We need the top face of a round floor robot, the surface that people see and press. It lies on a flat deck; take the deck's plane and the robot's centre as datum. The deck has a 7.2 mm hole at the centre and a 4.2 mm hole 90 mm behind it, both 3 mm deep. The start button is 18 mm across, 74 mm ahead of centre, and its top stands 2.2 mm above the deck. A 21 mm collar under it has to be kept from coming out. A light guide of 3 mm, with a 5 mm collar, ends 2.0 mm above the deck, 108 mm ahead. Round the rear half, a rim starts at a radius of 139 mm and slopes up to a height of 3 mm. Round the front half, the sliding bumper comes in to the same radius. Users should see and feel where the controls are. Expect dust, wiping and hands. 100,000 a year.

The rim leaves a radius of 139 mm and a height of 3 mm, so I make a disc of 276 mm, 3 mm thick. It stays 1 mm clear of the bumper at the end of its stroke and ends level with the rim. It is moulded in PC, which gives a glossy face and stands pressing and knocks. Bare PC is soft, though, and dust wiped across it would soon scratch the gloss: the top face gets a UV-cured hard coat, some 0.01 mm thick, which changes no fit. The underside stays bare for the adhesive.

The controls lie in a panel 102 mm wide, sunk 1 mm behind a bevel 1.4 mm wide that a finger can feel. Its floor is 2 mm above the deck: the light guide ends flush with it and the button stands 0.2 proud. Holes of 18.5 and 3.1 mm let button and guide through but hold their collars.

Two pegs underneath, 7 and 4 mm across and 2 long, centre the disc and keep the panel pointing forward while the adhesive sets. Solid, the larger one would thicken the panel's floor from 2 to 4 mm at the robot's centre, where the gloss would show a sink mark. So both are cored 2 mm deep, with bores of 5 and 2 mm, which leaves rings with a wall of 1 mm. The full thickness costs mass: about 163 cm³ at 1.2 g/cm³ is 195 g.

The model, in build123d:

```python
"""Lid. z = 0 is the floor under the robot, and the deck's plane is at LID_Z; ahead is -y."""

import math
from functools import cache
from build123d import *

WALL = 2
DRAFT = 0.6
TOP = 77
LID_R = 138
LID_Z = 74
LID_T = 3
PANEL_W, PANEL_BACK, PANEL_BEVEL, PANEL_DEPTH = 102, 42, 1.4, 1
BUTTON_Y = -74
BUTTON_D = 18
LAMP_Y = -108
LAMP_D = 3
LID_PEGS = [(0, 0, 7), (0, 90, 4)]
PANEL_T = LID_T - PANEL_DEPTH
CUT = Mode.SUBTRACT


def discs(places, d):
    with BuildSketch() as s:
        with Locations(*[tuple(p) for p in places]):
            Circle(d / 2)
    return s.sketch


def disc(d, x=0, y=0):
    return discs([(x, y)], d)


def poly(*points):
    """A face through (x, y) corners; a corner given as [x, y] is the middle of an arc between its neighbours."""
    with BuildSketch() as s:
        with BuildLine():
            for k, p in enumerate(points):
                q = points[(k + 1) % len(points)]
                if isinstance(q, list):
                    ThreePointArc(p, tuple(q), points[(k + 2) % len(points)])
                elif not isinstance(p, list):
                    Line(p, q)
        make_face()
    face = s.sketch.face()
    return Sketch([face if face.normal_at().Z > 0 else -face])


def drafted(outline, z0, z1, draft=DRAFT, at=Plane.XY):
    """Solids of an outline from z0 to z1 on a plane, which narrow toward z1 by the draft."""
    way, solids = Vector(0, 0, 1 if z1 > z0 else -1), []
    for face in outline.faces():
        solid = Solid.extrude(face.moved(Location((0, 0, z0))), way * abs(z1 - z0))
        if draft:
            solid = solid.draft([f for f in solid.faces() if abs(f.normal_at().Z) < 0.5], Plane((0, 0, z0), z_dir=way), draft)
        solids.append(solid.moved(at.location))
    return solids


def pad(outline, z0, z1, draft=DRAFT, at=Plane.XY):
    add(drafted(outline, z0, z1, draft, at))


def pocket(outline, z0, z1, draft=DRAFT, at=Plane.XY):
    add(drafted(outline, z0, z1, draft, at), mode=CUT)


def hole(outline, z0, z1, at=Plane.XY):
    pocket(outline, z0, z1, 0, at)


@cache
def make_lid():
    """Of PC; the top face gets a UV-cured hard coat, the underside stays bare for the adhesive."""
    with BuildPart() as p:
        pad(disc(2 * LID_R), LID_Z, LID_Z + LID_T, 3)
        # the control panel is sunk behind a bevel
        half = PANEL_W / 2
        with BuildSketch() as panel:
            add(poly((-half, -200), (half, -200), (half, PANEL_BACK - 12), [0, PANEL_BACK], (-half, PANEL_BACK - 12)))
            fillet(panel.vertices().group_by(Axis.Y)[-1], 14)
        pocket(panel.sketch, LID_Z + LID_T, LID_Z + PANEL_T, math.degrees(math.atan(PANEL_BEVEL / PANEL_DEPTH)))
        pad(Sketch([disc(d, x, y).face() for x, y, d in LID_PEGS]), LID_Z, LID_Z - WALL)
        pocket(Sketch([disc(d - 2, x, y).face() for x, y, d in LID_PEGS]), LID_Z - WALL, LID_Z)  # cored, to keep sink marks off the gloss
        hole(disc(BUTTON_D + 0.5, 0, BUTTON_Y) + disc(LAMP_D + 0.1, 0, LAMP_Y), LID_Z, TOP)
    return p.part


result = make_lid()
```
